One bracket is to serve every suspension pivot on a small van's frame and lower arms: 18 a van, 3,600 a year.

Take the bolt's axis as datum. An M10 bolt passes through a bush whose steel sleeve is 40 mm long; tightening the bolt must clamp the sleeve. The bush sits in an eye 36 mm across and 30 mm long, which swings about 12° each way and tilts up to 6°. The surface that the bracket is welded to lies 30 mm from the axis. It is mostly 40 mm square tube.

Worst loads: 4.8 kN toward the base from a spring in a pothole, 2 kN away from it and 1.2 kN along the bolt under full braking. It lives in road spray.

A U of 4 mm S235, laser-cut and bent, needs no tool of its own and welds easily. Its cheeks stand 40.8 mm apart. The 0.8 mm lets the sleeve slip in, and the bolt then draws the cheeks on to it.

The load along the bolt sets the thickness. Each cheek takes 600 N, 26 mm above the web, which is 15.6 N m on a section 36 mm wide. If the clamped sleeve doesn't stiffen the cheeks, that gives 163 MPa at 4 mm, but 289 MPa at 3 mm, above yield. The 2 kN pull adds only 7 MPa. The 4.8 kN presses the two 10.5 mm holes with only 60 MPa.

With the base 30 mm from the axis, the web's inside lies 26 mm away and leaves 8 mm round the eye. The cheeks end 15 mm beyond the axis, with corners rounded to 13 mm. Legs of 45 mm in so narrow a channel need a gooseneck punch.

CAD program (FreeCAD, mm):

```python
"""Pivot bracket."""

import FreeCAD as App
import Part
from FreeCAD import Vector

CLEVIS_T = 4
CLEVIS_GAP = 40.8
CLEVIS_H = 30


def block(x0, x1, y0, y1, z0, z1):
    return Part.makeBox(x1 - x0, y1 - y0, z1 - z0, Vector(x0, y0, z0))


def channel(width, legs, t, r, x0, x1):
    """A sheet bent to a U along x: its web lies on z = 0, and its legs stand up at y = +-width / 2."""
    troughs = []
    for inset in (0, t):
        trough = block(x0, x1, inset - width / 2, width / 2 - inset, inset, legs)
        bends = [e for e in trough.Edges
                 if e.CenterOfMass.z < inset + 0.01 and e.BoundBox.XLength > 1]
        troughs.append(trough.makeFillet(r + t - inset, bends))
    outer, inner = troughs
    return outer.cut(inner)


def make_pivot_bracket():
    """Its bolt lies along y through the origin, its base at z = -30."""
    width = CLEVIS_GAP + 2 * CLEVIS_T
    bracket = channel(width, CLEVIS_H + 15, CLEVIS_T, CLEVIS_T, -18, 18)
    bracket = bracket.translated(Vector(0, 0, -CLEVIS_H))
    # Round the top corners of both legs
    corners = [e for e in bracket.Edges
               if e.CenterOfMass.z > 14.99 and abs(e.CenterOfMass.x) > 17.99]
    bracket = bracket.makeFillet(13, corners)
    bolt_hole = Part.makeCylinder(5.25, 2 * width, Vector(0, -width, 0), Vector(0, 1, 0))
    return bracket.cut(bolt_hole)


result = make_pivot_bracket()
Part.show(result)
```
